On top of a robot's waist gearbox, a part that turns with the turret must keep grease below and lead cables out above, round a fixed tube of 50 mm outside and 44 mm bore; 300 are needed a year. From the gear room's roof upward, the turret offers a recess 117 mm wide and 6 mm deep with four M4 threads on a 103 mm circle, then a 90 H7 bore to about 18 mm; a 60 × 78 × 10 mm bearing stands from 1 to 11 mm, needs a sliding seat under a 3 mm wave washer and 0.3 mm shim, and pushes sideways with up to 300 N. The tube ends at 26 mm and takes a 50 × 72 × 8 mm lip seal, the cables leave through a grommet made for a 44 mm hole, and a gear 142 mm across turns 3 mm below the roof.

Bearing, seal and cable exit share one axis, so I turn the part from 6061 bar and cut all their bores from below in one chucking. Anodising protects the part that stands outside.

The body is 89.93 mm across, for the turret's 90 H7 bore, and an O-ring groove 13 mm up seals it there. A flange of 116 × 6 mm fills the recess. Its M4 screws are countersunk, because a 4 mm cap head would strike the gear 3 mm below.

The first bore is 78.04 mm, so the bearing's outer ring can slide under its spring. It ends at 14.3 mm, where shim and washer find their shoulder. A 72 mm seat follows for the lip seal.

Above it the bore narrows to 56 mm, which clears the end of the tube. An 8 mm roof with a 44 mm hole holds the grommet. The wall round the bearing is 5.9 mm, or 4.8 mm under the groove.

The model, in CadQuery:

```python
"""Cable cap."""

import math
import cadquery as cq

CLEAR = {3: 3.4, 4: 4.5, 5: 5.5, 6: 6.6, 8: 9, 10: 11, 14: 15.5, 16: 18}
SUNK_HEAD = 2.24  # ISO 10642: head over thread
LEAD = 0.5  # lead-in of seats and spigots
SLIP = 0.02  # the bearing's bore is twice this wider than its outer ring
STOCK = 3  # the cut of a bore starts twice this far outside its face


def polar(radius, angle):
    return radius * math.cos(math.radians(angle)), radius * math.sin(math.radians(angle))


def ring(count, circle, start=0):
    return [polar(circle / 2, start + 360 * k / count) for k in range(count)]


CORD_GROOVE = 2
CORD_DEPTH = 1.15
WHEEL_BEARING = (60, 78, 10)
WHEEL_SPRING_H = 3
WHEEL_SHIM_T = 0.3
TUBE_SEAL = (50, 72, 8)
TUBE_BORE = 44
GEAR_ROOM_Z = 270
CAP_D, CAP_TOP, CAP_FLANGE_D, CAP_FLANGE_Z = 90, 323, 116, (GEAR_ROOM_Z, 276)  # cable cap on the J1 axis
CAP_CORD_Z, CAP_PLAY = 13, 0.07  # height of its O-ring, and the play in its seat
CAP_SCREWS = ring(4, 103, 15)
WHEEL_Z = 249
WHEEL_W = 18
WHEEL_HUB_H = 4
CAP_ROOM, CAP_LID = 56, 8
CAP_BEARING_Z = WHEEL_Z + WHEEL_W + WHEEL_HUB_H
CAP_H, CAP_FLANGE_T = CAP_TOP - CAP_FLANGE_Z[0], CAP_FLANGE_Z[1] - CAP_FLANGE_Z[0]
CAP_SHOULDER = CAP_BEARING_Z + WHEEL_BEARING[2] + WHEEL_SPRING_H + WHEEL_SHIM_T - CAP_FLANGE_Z[0]


def bore_profile(steps):
    """(radius, z) from the mouth inward."""
    points, z = [], 0
    for d, depth, lead in steps:
        points += [(d / 2 + lead, z), (d / 2, z + lead)] if lead else [(d / 2, z)]
        z = depth
        points.append((d / 2, z))
    return points


CAP_BORE = bore_profile([
    (WHEEL_BEARING[1] + 2 * SLIP, CAP_SHOULDER, LEAD),
    (TUBE_SEAL[1], CAP_SHOULDER + TUBE_SEAL[2] + 1, LEAD),
    (CAP_ROOM, CAP_H - CAP_LID, 0),
    (TUBE_BORE, CAP_H, 0),
])

cap = (
    cq.Workplane("XY")
    .circle((CAP_D - CAP_PLAY) / 2)
    .extrude(CAP_H)
    .faces(">Z")
    .edges()
    .chamfer(2)
    .union(cq.Workplane("XY").circle(CAP_FLANGE_D / 2).extrude(CAP_FLANGE_T))
)

groove = (
    cq.Workplane("XY", origin=(0, 0, CAP_CORD_Z - CORD_GROOVE / 2))
    .circle((CAP_D + 1) / 2)
    .circle(CAP_D / 2 - CORD_DEPTH)
    .extrude(CORD_GROOVE)
)

bore = (
    cq.Workplane("XZ")
    .polyline([(0, -2 * STOCK), (CAP_BORE[0][0], -2 * STOCK), *CAP_BORE, (0, CAP_H)])
    .close()
    .revolve(360, (0, 0, 0), (0, 1, 0))
)

cap = cap.cut(groove).cut(bore)

screws = (
    cq.Workplane(cq.Plane(origin=(0, 0, 0), xDir=(1, 0, 0), normal=(0, 0, -1)))
    .add(cap)
    .pushPoints(CAP_SCREWS)
    .cskHole(CLEAR[4], SUNK_HEAD * 4, 90)
)

result = screws
```
